- Turns the spline nut that rotates a robot's tool. One per robot, 200 a year.
- Datum: nut axis and the nut's upper end face.
- Nut: 36 mm across, six M4 threads on a 30 mm circle. A 16 mm shaft slides through it.
- Belt: 5GT, 15 mm wide, from 3 mm below the face to 12 mm above. It comes from a 24-tooth pinion, and this pulley must turn at 0.6 of the pinion's speed.
- The belt has to lift off upward without the pulley being removed.
- Below: screw heads on a 56 mm circle, reaching to 6 mm under the face.
- Above: a second nut, whose 31 mm sleeve comes down to 6 mm over the face and whose 48 mm housing comes down to 15 mm.
- Torque: 15 N m peak; belt tension 250 N a span.

A speed ratio of 0.6 from 24 teeth asks for 40. At 15 N m the belt pulls 15 / 0.0318 = 470 N, which milled 6061 grooves carry; steel would only add inertia. At 200 a year I mill the teeth, the recess and the 18 mm bore in one clamping from above. The pilot opens downward, so I turn the piece over for it and set it true to the 18 mm bore.

The second nut's sleeve hangs into this pulley's space. So the web is only 4 mm thick, with a 44 mm recess above it, and the sleeve clears it by 2 mm. The six M4 screws are countersunk for the same reason: raised heads would touch the sleeve.

A 36 mm pilot, 4.5 mm deep, centres the pulley on the nut. The shaft passes an 18 mm bore with 1 mm all round. There is a flange only under the teeth, 1 mm thick and 67 mm across. It keeps the belt from dropping onto the screw heads and leaves the way up free for changing it.

CAD program (CadQuery, mm):

```python
"""Roll pulley. The nut's upper end face is at z = 25, and z points up."""

import math
import cadquery as cq

CLEAR = {3: 3.4, 4: 4.5, 5: 5.5, 6: 6.6, 8: 9.0}
M4_SINK = (9.1, 90)  # diameter and angle of a countersink
LEAD_IN = 0.5
BELT_PITCH = 5
PITCH_LINE = 0.57
GROOVE_D, GROOVE_DEPTH, TIP_R = 3, 1.93, 0.55
RIM, RIM_T = 2.3, 1  # a pulley's flange: height over the teeth, thickness
ROLL_TEETH = 40
NUT_HUB = 36
SPLINE_TOP = 25
SPLINE_PCD = 30
NUT_WEB = 4

# Driven pulley: a flange under its teeth, a pilot bore up to the seat, and a web with a recess over it.
LOW, TOP = 20.5, 38
WEB = SPLINE_TOP + NUT_WEB
BORE, RECESS = 18, 44

TEETH_D = ROLL_TEETH * BELT_PITCH / math.pi - 2 * PITCH_LINE
# The circle on which the grooves' round bottoms are centred.
GROOVE_PCD = TEETH_D - 2 * GROOVE_DEPTH + GROOVE_D


def cylinder(d, low, high):
    return cq.Workplane("XY", origin=(0, 0, low)).circle(d / 2).extrude(high - low)


# The rim of a 5GT pulley: round-bottomed grooves that flare into rounded tips.
toothed = (
    cq.Sketch()
    .circle(TEETH_D / 2)
    .parray(GROOVE_PCD / 2, 0, 360, ROLL_TEETH)
    .circle(GROOVE_D / 2, mode="s")
    .reset()
    .vertices()
    .fillet(TIP_R)
    .reset()
)

pulley = (
    cq.Workplane("XY", origin=(0, 0, LOW))
    .placeSketch(toothed)
    .extrude(TOP - LOW)
    .union(cylinder(TEETH_D + 2 * RIM, LOW, LOW + RIM_T))
    .cut(cylinder(NUT_HUB, LOW, SPLINE_TOP))
    .cut(cylinder(BORE, SPLINE_TOP, WEB))
    .cut(cylinder(RECESS, WEB, TOP))
)

# Chamfers the mouth of the pilot bore.
pulley = pulley.faces("<Z").edges(cq.selectors.RadiusNthSelector(0)).chamfer(LEAD_IN)

result = (
    pulley.copyWorkplane(cq.Workplane("XY", origin=(0, 0, WEB)))
    .polarArray(SPLINE_PCD / 2, 30, 360, 6)
    .cskHole(CLEAR[4], *M4_SINK, depth=NUT_WEB)
)
```
